Datum: a ledge in a robot joint's housing, z toward the cap, 0° toward the side branch.
- The part closes the motor space, centres the shaft's rear bearing (32 x 7, z −4.5 to 2.5) and carries brake and electronics.
- Housing: bore Ø68 below the ledge, Ø91 above; three M4 threads on Ø82 at 90°, 210°, 330°.
- Motor: rotor ends at z −6, winding (Ø44 to Ø67) at −2; its leads rise at radius 29, 240°. The brake wheel turns from z 4.5 up.
- On top: a frame with three Ø4.96 spigots, 1 long, and M2.5 screws, on Ø43 at 90°, 210°, 330°; M3 posts on Ø83 at 45°, 135°, 225°, 315°, and at x 38, y 11.5; a pin guide with a Ø5.025 shank, 5 long, at radius 19.5, 30°, loaded 60 N sideways.
- Supply wires pass at 0° beyond radius 38, 14 wide.
- 2,000 a year.

The shaft must run true to the stator, so the bearing's seat and the pilot in the Ø68 bore matter most. Both open toward the motor and are turned in one chucking, from 6061-T6. The pilot is drawn with 0.015 mm of play; its fit, g6 in H7, allows 0.01 to 0.06 mm.

The plate is Ø90 and 4 mm thick, with a 1.5 mm pilot that stays 0.5 mm off the winding. A boss of Ø38 reaches into the winding's bore and gives the bearing its full width. A lip behind the bearing leaves 0.4 mm for the stack of lengths.

Pilot and plate together are 5.5 mm thick at the pin guide, enough for its 5 mm shank. Only 1 mm of metal remains between that hole and the bearing's seat, so the seat should be checked after the guide is pressed in.

Counterbores 1.2 mm deep place the frame's spigots. A 14 x 9 mm window passes the motor leads, and a 16 mm notch in the edge the supply wires.

CAD program (CadQuery, mm):

```python
"""Shoulder rear plate. The ledge, the brief's datum, lies at z = 17 here; the directions are the same."""

import math
import cadquery as cq

SNUG = 0.015  # comes off the pilots that centre the motor shaft in its gear, g6 in H7
BOND = 0.02  # round bearings, hubs, encoder rings and keys, which slide into place and are bonded there
END_PLAY = 0.4  # behind the rear bearing and the output tube, for the stack of lengths
EDGE = 0.3  # lead-in on small and thin pieces
CLEARANCE = {2: 2.2, 2.5: 2.9, 3: 3.4, 4: 4.5, 6: 6.6}
CHANNEL_W = 14
CHANNEL_WALL = 3
REAR_T, REAR_PILOT = 4, 1.5
BEARING_LIP = 1.5
STACK_START, END_TURNS = -9, 4
BRAKE_ANGLE = 30
BRAKE_R = 19.5
SLEEVE_D = 5
MOTOR_LEAD_ANGLE = 240
CARRIER_CIRCLE = 43
LEG_ANGLES = (90, 210, 330)
SPIGOT_D = 5
SPIGOT_L = 1
TIE_POST_Y = 11.5
LEAD_SLOT_L, LEAD_SLOT_W = 14, 9


class Module:
    """One size of joint. Round sizes are diameters; places are along the module's axes."""

    def __init__(self, post_circle, post_angles, motor, bearing, room):
        self.post_circle = post_circle
        self.post_angles = post_angles
        self.motor = motor  # outside, bore, length of the stack
        self.bearing = bearing  # number, bore, outside, width
        self.room = room  # behind the motor

    stack_end = property(lambda m: STACK_START + m.motor[2])
    throat = property(lambda m: m.motor[0] - 2)
    floor = property(lambda m: m.stack_end + END_TURNS + 2)
    deck = property(lambda m: m.floor + REAR_T)
    rear_bearing = property(lambda m: m.deck - BEARING_LIP - m.bearing[3])
    plate_circle = property(lambda m: m.room - 9)
    channel_x = property(lambda m: m.motor[0] / 2 + CHANNEL_WALL)
    tie_post = property(lambda m: (m.channel_x, TIE_POST_Y))
    lead_r = property(lambda m: (m.motor[0] + m.motor[1]) / 4 + 1)


SHOULDER = Module(
    post_circle=83, post_angles=(45, 135, 225, 315), motor=(70, 42, 20), bearing=(6804, 20, 32, 7), room=91)


def polar(r, angle):
    return r * math.cos(math.radians(angle)), r * math.sin(math.radians(angle))


def on_circle(d, angles):
    return [polar(d / 2, a) for a in angles]


def lead_slot(m):
    """The window in the rear plate for the motor's leads."""
    return (
        cq.Workplane("XY")
        .pushPoints([polar(m.lead_r + 1, MOTOR_LEAD_ANGLE)])
        .slot2D(LEAD_SLOT_L, LEAD_SLOT_W, MOTOR_LEAD_ANGLE + 90)
        .extrude(m.deck)
    )


def bus_notch(m):
    """The notch in the rear plate for the supply and bus wires."""
    return (
        cq.Workplane("XY")
        .center(m.channel_x + 8, 0)
        .rect(18, CHANNEL_W + 2)
        .extrude(m.deck)
        .edges("|Z")
        .fillet(3.5)
    )


m = SHOULDER

seat, under = m.bearing[2] + BOND, m.floor - REAR_PILOT
lip = m.deck - BEARING_LIP + END_PLAY
seat_r, pilot_r, rim_r = seat / 2, (m.throat - SNUG) / 2, (m.room - 1) / 2

plate = (
    cq.Workplane("XZ")
    .polyline([
        (seat_r, m.rear_bearing + EDGE), (seat_r + EDGE, m.rear_bearing),
        (seat_r + 3 - EDGE, m.rear_bearing), (seat_r + 3, m.rear_bearing + EDGE),
        (seat_r + 3, under),
        (pilot_r - EDGE, under), (pilot_r, under + EDGE),
        (pilot_r, m.floor),
        (rim_r - EDGE, m.floor), (rim_r, m.floor + EDGE),
        (rim_r, m.deck - EDGE), (rim_r - EDGE, m.deck),
        (seat_r - 1.5, m.deck), (seat_r - 1.5, lip), (seat_r, lip),
    ])
    .close()
    .revolve(360, (0, 0), (0, 1))
    .cut(lead_slot(m))
    .cut(bus_notch(m))
)

result = (
    plate.copyWorkplane(cq.Workplane("XY", origin=(0, 0, m.deck)))
    .pushPoints(on_circle(m.plate_circle, LEG_ANGLES))
    .hole(CLEARANCE[4])
    .pushPoints([*on_circle(m.post_circle, m.post_angles), m.tie_post])
    .hole(3)
    .pushPoints(on_circle(CARRIER_CIRCLE, LEG_ANGLES))
    .cboreHole(2.5, SPIGOT_D, SPIGOT_L + 0.2)
    .pushPoints([polar(BRAKE_R, BRAKE_ANGLE)])
    .cskHole(SLEEVE_D, SLEEVE_D + 2 * EDGE, 90)
)
```
